Connection box for a robot's motor supply, on the side wall of a sheet duct at the base. 400 a year.

Datum: the centre of the wall's four M5 nuts, which stand 78 mm apart front to rear and 72 mm vertically.

- Six motor leads of Ø11 and three earth wires enter through the wall in a split frame centred on the datum. It needs a cut-out of 86 × 36, long side vertical, and M5 threads at 103 × 32. The frame, 120 × 58, lies against the box's back, in an opening of 124 × 62 in the wall.
- A size 16 B connector faces the rear: the same cut-out, also upright, with M4 threads at 103 × 32. Its flange is 113 × 43, and it must stand clear of the duct's back, 55 mm behind the datum.
- One M5 earth point inside.
- The base's round sheet drum stands in front. At the wall's face its edge is 65 mm ahead of the datum, and it curves away from there.
- A removable lid; IP65 with hosing.
- A second enclosure, for a circuit board with holes at 86 × 106, should be able to start from the same blank.

The box has to seal, stay stiff under a heavy plug and give threads in two directions. I cast it in A356 in sand, floor up, and mill three sides. It is about 138 × 163 × 68 mm, with an 8 mm floor and walls of 5 mm or more at the rim.

The connector's face lies 75 mm behind the datum, 20 mm clear of the duct, and its centre 37 mm off the wall, so the 43 mm flange has room on both sides.

The front stays as cast and ends 63.5 mm ahead of the datum. With a square edge that would leave little more than 1 mm to the drum, and a sand casting can vary by more than that. So the floor's front edge has a 3 mm chamfer, which leaves almost 3 mm. It is milled with the floor, and so keeps that gap even where the front is cast proud.

Water gets in through holes, so the frame's threads and the earth thread end blind in cast bosses. The four mounting holes do go through, and need sealing washers under their heads. The connector's screws pass through under its gasket. Posts in the corners carry four M4 lid threads outside the sealed room. Four more bosses at 86 × 106 stay as cast here; they let the board's enclosure use the same pattern.

The model, in build123d:

```python
"""Side box. The origin lies on the wall's face, 8 mm behind the datum; x points to the rear, y up and z away from the wall."""

import math
from functools import cache
from typing import NamedTuple
from build123d import *

DRAFT = 1.2  # sand castings
STOCK = 3  # usual on their machined faces; this box has 2 on its floor and rim
LEAD_IN = 0.8
CUT_OUT, CUT_OUT_SCREWS = (86, 36, 6), (103, 32)  # of a heavy-duty connector of size 16 B, and of the entry frames that are made to fit it; the last is the corner's radius
BOX_WIDTH = 140
BOX_HEIGHT = 160
BOX_DEPTH = 68
BOX_WALL = 5
BOX_FLOOR = 8
BOX_SEAT = 6.5
BOX_BACK = 67
BOX_EDGE = -68.5  # front edge of the milled floor, where the chamfer toward the drum begins
BOARD_HOLES = (86, 106)
BOX_BOSS = 15
NOTCH_FLOOR = 0.1
PITCH = {3: 0.5, 4: 0.7, 5: 0.8, 6: 1, 8: 1.25, 10: 1.5, 12: 1.5, 14: 1.5, 16: 2, 40: 1.5}
CLEARANCE = {3: 3.4, 4: 4.5, 5: 5.5, 6: 6.6, 8: 9, 10: 11}
WAYS = {"+X": (1, 0, 0), "-X": (-1, 0, 0), "+Y": (0, 1, 0), "-Y": (0, -1, 0), "+Z": (0, 0, 1), "-Z": (0, 0, -1)}
CUT = Mode.SUBTRACT


def facing(way, x=0, y=0, z=0, turn=0):
    """The plane through a point that looks along an axis, turned about it."""
    normal = Vector(WAYS[way])
    across = Vector(0, 1, 0) if "X" in way else Vector(1, 0, 0)
    return Plane((x, y, z), across.rotate(Axis((0, 0, 0), normal), turn), normal)


def corners(width, height):
    return [(u * width / 2, v * height / 2) for u, v in ((1, 1), (-1, 1), (-1, -1), (1, -1))]


def outline(points, plane=Plane.XY):
    """A face from corners (u, v); a third number rounds the corner, or chamfers it if it is negative."""
    spots, runs = [Vector(p[0], p[1]) for p in points], []
    for k, (p, spot) in enumerate(zip(points, spots)):
        size = p[2] if len(p) > 2 else 0
        a, b = (spots[k - 1] - spot).normalized(), (spots[(k + 1) % len(spots)] - spot).normalized()
        half = math.radians(a.get_angle(b)) / 2
        back = size / math.tan(half) if size > 0 else -size
        crown = spot + (a + b).normalized() * (size / math.sin(half) - size) if size > 0 else None
        runs.append((spot + a * back, crown, spot + b * back))
    edges = []
    for (start, crown, end), following in zip(runs, runs[1:] + runs[:1]):
        if (end - start).length > 1e-6:
            edges.append(Edge.make_line(start, end) if crown is None else Edge.make_three_point_arc(start, crown, end))
        if (following[0] - end).length > 1e-6:
            edges.append(Edge.make_line(end, following[0]))
    return Face(Wire(edges)).moved(plane.location)


def spin(points, plane=Plane.XY, mode=Mode.ADD):
    """Revolves the half section (radius, height) about the plane's normal."""
    revolve(outline(points, Plane(plane.origin, plane.x_dir, -plane.y_dir)), Axis(plane.origin, plane.z_dir), mode=mode)


def two_circles(r1, r2, length, hollow=0, plane=Plane.XY):
    """Two circles along u, joined by tangents or by arcs of radius hollow."""
    if hollow:
        u = ((r1 + hollow) ** 2 - (r2 + hollow) ** 2 + length**2) / (2 * length)
        centre = Vector(u, math.sqrt((r1 + hollow) ** 2 - u * u))
        a, b = centre.normalized(), (centre - Vector(length, 0)).normalized()
    else:
        a = b = Vector((r1 - r2) / length, math.sqrt(1 - ((r1 - r2) / length) ** 2))
    p, q = a * r1, Vector(length, 0) + b * r2
    top = Edge.make_three_point_arc(p, centre - (a + b).normalized() * hollow, q) if hollow else Edge.make_line(p, q)
    ends = [Edge.make_three_point_arc(s, tip, (s.X, -s.Y)) for s, tip in ((q, (length + r2, 0)), (p, (-r1, 0)))]
    return Face(Wire([top, ends[0], top.mirror(Plane.XZ), ends[1]])).moved(plane.location)


class Holes(NamedTuple):
    """Like holes that go down from a seat. kind: drill, tap, ream, flat (flat floor), seat (a fit with a lead-in), face (stock above the seat), groove (in a face), undercut (in a bore), slot (a face from one spot to the other) or notch (a V along the seat's x)."""
    seat: Plane
    spots: list
    d: float
    depth: float
    kind: str = "drill"
    through: bool = False
    cored: float = 0  # diameter that is open before the cut; of a groove, its inner one
    above: float = 0  # metal that stands above the seat
    point: float = 0.36  # of the drill, as a share of its radius


def bore(seat, d, depth, kind="seat", **more):
    return Holes(seat, [(0, 0)], d, depth, kind, **more)


def tapped_depth(holes):
    """How deep the tap drill goes."""
    return holes.depth + (0 if holes.through else 3 * PITCH[holes.d])


def machine(cuts):
    """Cuts the holes, seats and faces of a table from the piece being built."""
    tools = []
    for h in cuts.values():
        r, top = h.d / 2, 0 if h.kind == "undercut" else h.above + 0.5
        if h.kind == "notch":
            half = h.depth + top
            vee = Solid.extrude_taper(two_circles(half, half, h.d, plane=Plane(origin=(-r, 0, top))), (0, 0, NOTCH_FLOOR / 2 - half), 45)
            tools += [vee.moved(h.seat.location * Pos(*spot)) for spot in h.spots]
            continue
        if h.kind == "slot":
            (start, _), (end, _) = h.spots
            tools.append(Solid.extrude(two_circles(r, r, end - start, plane=Plane(origin=(start, 0, 0))), (0, 0, top)).moved(h.seat.location))
            continue
        if h.kind == "tap" and not h.through:
            core = r - PITCH[h.d] / 2
            shape = [(r, top), (r, -h.depth), (core, -h.depth), (core, -tapped_depth(h)), (0, -tapped_depth(h) - h.point * core)]
        elif h.kind == "seat":
            lead = min(LEAD_IN, h.d / 50)
            shape = [(r + lead, top), (r + lead, 0), (r, -lead), (r, -h.depth), (0, -h.depth)]
        else:
            point = h.point * r if h.kind in ("drill", "ream") and not h.through else 0
            shape = [(r, top), (r, -h.depth), (0, -h.depth - point)]
        section = [(h.cored / 2, top), *shape[:2], (h.cored / 2, -h.depth)] if h.kind == "groove" else [(0, top), *shape]
        tool = Solid.revolve(outline(section, Plane.XZ), 360, Axis.Z)
        tools += [tool.moved(h.seat.location * Pos(*spot)) for spot in h.spots]
    if tools:
        add(tools, mode=CUT)


def faced(seat, d, cored=0, above=STOCK + 1, spots=((0, 0),)):
    return Holes(seat, list(spots), d, 0, "face", cored=cored, above=above)


BOX_SCREWS = corners(78, 72)
BOX_PORT_X = -8
LID_SCREWS, CONNECTOR_Z = corners(BOX_WIDTH - 18, BOX_HEIGHT - 16), 37
EARTH_SPOT = (-48, 0)
CONNECTOR_SEAT, ENTRY_SEAT = facing("+X", BOX_BACK, z=CONNECTOR_Z), facing("-Z", BOX_PORT_X, turn=90)
BOX_CUTS = {
    "floor face": faced(facing("-Z"), 230, above=2.5),
    "rim": faced(facing("+Z", z=BOX_DEPTH), 230, above=2.5),
    "lid screws": Holes(facing("+Z", z=BOX_DEPTH), LID_SCREWS, 4, 10, "tap"),
    "screw seats": faced(facing("+Z", BOX_PORT_X, z=BOX_SEAT), 12, above=2, spots=BOX_SCREWS),
    "duct screws": Holes(facing("-Z", BOX_PORT_X), BOX_SCREWS, CLEARANCE[5], BOX_FLOOR, through=True),
}
SIDE_BOX_CUTS = {
    **BOX_CUTS,
    "frame screws": Holes(ENTRY_SEAT, corners(*CUT_OUT_SCREWS), 5, 9.5, "tap"),
    "earth seat": faced(facing("+Z", *EARTH_SPOT, BOX_BOSS), 16, above=2),
    "earth screw": bore(facing("+Z", *EARTH_SPOT, BOX_BOSS), 5, 8, "tap"),
    "connector screws": Holes(CONNECTOR_SEAT, corners(*CUT_OUT_SCREWS), 4, 8, "tap", through=True),
}


def cut_out(plane=Plane.XY):
    return outline([(u, v, CUT_OUT[2]) for u, v in corners(*CUT_OUT[:2])], plane)


def box_outline(grow=0.0, plane=Plane.XY):
    return outline([(u, v, 8 + grow) for u, v in corners(BOX_WIDTH + 2 * grow, BOX_HEIGHT + 2 * grow)], plane)


def box_room(plane=Plane.XY):
    """The inside at the rim, with a post in each corner."""
    u, v, post = BOX_WIDTH / 2 - BOX_WALL, BOX_HEIGHT / 2 - BOX_WALL, 10
    corner = [(0, -post, 4), (-post, -post, 5), (-post, 0, 4)]
    points = [((u - (4 if a > 0 else 0) + du) * a, (v + dv) * b, r) for a, b in corners(2, 2) for du, dv, r in corner[:: int(a * b)]]
    return outline(points, plane)


@cache
def box_casting():
    top = Plane.XY.offset(BOX_DEPTH + 2)
    with BuildPart() as box:
        extrude(box_outline(1.5, Plane.XY.offset(-2)), BOX_DEPTH + 4, dir=(0, 0, 1), taper=DRAFT)
        extrude(box_room(top), BOX_DEPTH + 2 - BOX_FLOOR, dir=(0, 0, -1), taper=1.5, mode=CUT)
        fillet(box.edges().filter_by_position(Axis.Z, BOX_FLOOR - 0.1, BOX_FLOOR + 0.1), 2)
        bosses = [(*spot, 5.5) for spot in corners(*BOARD_HOLES)] + [(BOX_PORT_X + v, u, 6.5) for u, v in corners(*CUT_OUT_SCREWS)] + [(*EARTH_SPOT, 7)]
        for u, v, r in bosses:
            spin([(0, BOX_FLOOR - 1), (r + 0.8, BOX_FLOOR - 1), (r, BOX_BOSS + 1.5), (0, BOX_BOSS + 1.5)], facing("+Z", u, v))
    return box.part


def machined_box(cuts, windows=()):
    with BuildPart() as box:
        add(box_casting())
        with Locations((BOX_BACK, 0, -5)):
            Box(10, 200, 90, align=(Align.MIN, Align.CENTER, Align.MIN), mode=CUT)  # face for the connector
        extrude(outline([(BOX_EDGE + 3, -3), (BOX_EDGE - 6, 6), (BOX_EDGE - 6, -3)], Plane.XZ), 100, both=True, mode=CUT)  # chamfer that clears the drum, milled with the floor
        machine(cuts)
        for seat in windows:
            extrude(cut_out(seat), BOX_FLOOR + 1, dir=-seat.z_dir, mode=CUT)
    return box.part


@cache
def make_side_box():
    return machined_box(SIDE_BOX_CUTS, (ENTRY_SEAT, CONNECTOR_SEAT))


result = make_side_box()
```
